Background: boards stand in a rack between two slotted walls. Each wall is a stack of five of these panels, and 60,000 are needed a year.

Sizes are from the panel's middle: x along the board, z up, y back from the slot floor.

- Ten board slots at 10 mm pitch, continuing across stacked panels. Board edges take 4 mm of height, and only their outer 4 mm is free of components. Boards enter from either end of a 530 mm length.
- Three aluminium uprights at x = -192, 0 and 192. Each has a flange 59 mm wide and 1.5 mm thick, its front at y = 5, with a box 40 mm wide behind it. Panels slide on from the uprights' ends.
- Clamp levers 16 mm wide, centred at x = ±222, come to rest at y = 8.7 on the outermost 12 mm of the end panels.
- 8.5 N per board edge; 420 N on the lowest panel.
- 10 to 80 °C. Must drain static.

Conductive polypropylene drains the static, and injection moulding suits this shape at 60,000 a year. Ribs and slots are 5 mm each, and the slots are 3.5 mm deep. At both ends the ribs taper to 1.6 mm and the slot floor falls away 1.2 mm, which widens the mouth.

Solid 5 mm ribs would sink, so most of their length is cored from behind by grooves 2 mm wide. The panel ends in half ribs and flat edges, so the pitch runs on across a joint.

Twelve tabs, four per upright, reach behind the flanges. Their corners are cut back as lead-ins, and their backs at 8.7 mm stop the levers. The middle upright locates the panel with 0.3 mm of play. The outer ones have 1.2 mm, because 192 mm of polypropylene grows about 1.2 mm over 60 °C. A slide at each edge of the mould frees the tabs.

The model, in build123d:

```python
"""Guide panel. The slot floor at y = 0, the board ribs toward -y."""

from build123d import *

LENGTH = 535
DRAFT, CORE_DRAFT, EDGE = 1, 0.6, 0.5
PANEL_L = 530
PANEL_H = 100
PANEL_T = 2.5
PITCH, SLOT_W, SLOT_DEPTH = 10, 5, 3.5
MOUTH_L, MOUTH_FLARE, RIB_TIP, RIB_END_R = 16, 1.2, 1.6, 2.5
GROOVE_W, GROOVE_DEPTH, GROOVE_END = 2, 4, 1.2
RIB_W, BAY_RIBS, SEAT_RIB_X = 1.6, (74, 117), 18
TAB_L, TAB_IN, TAB_OUT, TAB_FLOOR, TAB_LEAD = 28, 23.5, 33, 3.3, 2.5
SEAT_Y = 5
TAB_Y = 8.7
UPRIGHT_X = 192
FLANGE_W = 59
ALU_T = 1.5
PROFILE_PLAY = 0.3
GROWTH = 1.2
SLOTS = PANEL_H // PITCH
UPRIGHTS = (-UPRIGHT_X, 0, UPRIGHT_X)


def span(x0, x1, y0, y1, mode=Mode.ADD):
    """A rectangle between its edges, in the sketch that is open."""
    with Locations(((x0 + x1) / 2, (y0 + y1) / 2)):
        Rectangle(abs(x1 - x0), abs(y1 - y0), mode=mode)


def extrude_drafted(part, amount, angle=DRAFT, mode=Mode.ADD):
    """Extrudes the part's last sketch with draft, so that its sides stay true planes and cones."""
    plane = part.pending_face_planes[0]
    prisms = extrude(amount=amount, mode=Mode.PRIVATE).solids()
    add([p.draft(p.faces() - p.faces().filter_by(plane), plane if amount > 0 else -plane, angle) for p in prisms], mode=mode)


def flange_ways():
    """The room under the tabs of one panel edge, through which the uprights' flanges slide."""
    with BuildPart() as ways:
        with BuildSketch(Plane.XY.offset(PANEL_H / 2 - TAB_L - 1)):
            for x in UPRIGHTS:
                reach = FLANGE_W / 2 + (GROWTH if x else PROFILE_PLAY)
                for s in (-1, 1):
                    span(x + s * (TAB_IN - 1), x + s * reach, TAB_FLOOR, SEAT_Y + ALU_T + PROFILE_PLAY)
        extrude_drafted(ways, TAB_L + 1, -CORE_DRAFT)
    return ways.part


def rib_cores():
    """The grooves that core a panel's board ribs from behind."""
    ribs = (TAB_OUT, *BAY_RIBS, UPRIGHT_X - TAB_OUT)
    bays = [*zip(ribs, ribs[1:]), (UPRIGHT_X + TAB_OUT, PANEL_L / 2 - MOUTH_L)]
    bays += [(-b, -a) for a, b in bays] + [(x - SEAT_RIB_X, x + SEAT_RIB_X) for x in UPRIGHTS]
    with BuildPart() as cores:
        with BuildSketch(Plane.XZ.offset(-PANEL_T)), GridLocations(0, PITCH, 1, SLOTS - 1):
            for a, b in bays:
                span(a + GROOVE_END, b - GROOVE_END, -GROOVE_W / 2, GROOVE_W / 2)
        extrude_drafted(cores, GROOVE_DEPTH, 3 * DRAFT)
    return cores.part


end, edge, rib = PANEL_L / 2, PANEL_H / 2, (PITCH - SLOT_W) / 2
back = Plane.XZ.offset(-PANEL_T)
with BuildPart() as panel:
    with BuildSketch():  # the slot floors fall away at both mouths, to steer a board in
        half = [(end - MOUTH_L, 0), (end, MOUTH_FLARE), (end, PANEL_T)]
        Polygon(*half, *[(-x, y) for x, y in reversed(half)], align=None)
    extrude(amount=edge + PITCH / 2, both=True)
    with BuildSketch(Plane.XZ.offset(-MOUTH_FLARE)):  # board ribs, tapered at both mouths
        half = [(end - MOUTH_L, -rib), (end - EDGE, -RIB_TIP / 2), (end - EDGE, RIB_TIP / 2), (end - MOUTH_L, rib)]
        with GridLocations(0, PITCH, 1, SLOTS + 1):
            Polygon(*half, *[(-x, -z) for x, z in half], align=None)
    extrude_drafted(panel, MOUTH_FLARE + SLOT_DEPTH)
    fillet(panel.edges().filter_by(Axis.Z).group_by(Axis.Y)[0], RIB_END_R)
    add(rib_cores(), mode=Mode.SUBTRACT)
    with BuildSketch(back):  # stiffening ribs, and those on which the uprights sit
        with Locations([(s * x, 0) for s in (-1, 1) for x in BAY_RIBS],
                       [(x + s * SEAT_RIB_X, 0) for s in (-1, 1) for x in UPRIGHTS]):
            Rectangle(RIB_W, PANEL_H)
        with GridLocations(0, PANEL_H, 1, 2):
            Rectangle(PANEL_L - 2, 2 * RIB_W)
    extrude_drafted(panel, PANEL_T - SEAT_Y)
    with BuildSketch(back):  # end rims, and tabs with a lead-in
        tab = [(TAB_IN, -TAB_L), (TAB_OUT, -TAB_L), (TAB_OUT, 1), (TAB_IN + 2 * TAB_LEAD, 1), (TAB_IN, -TAB_LEAD)]
        for s in (-1, 1):
            span(s * (end - 2), s * end, -edge - 1, edge + 1)
            for x in UPRIGHTS:
                for t in (-1, 1):
                    Polygon([(x + s * u, t * (edge + v)) for u, v in tab[::s * t]], align=None)
    extrude_drafted(panel, PANEL_T - TAB_Y)
    with Locations(Rot(0, 0, 0), Rot(0, 180, 0)):
        add(flange_ways(), mode=Mode.SUBTRACT)
    Box(LENGTH, 4 * TAB_Y, PANEL_H, mode=Mode.INTERSECT)  # flat edges, on which the panels stack

result = panel.part
```
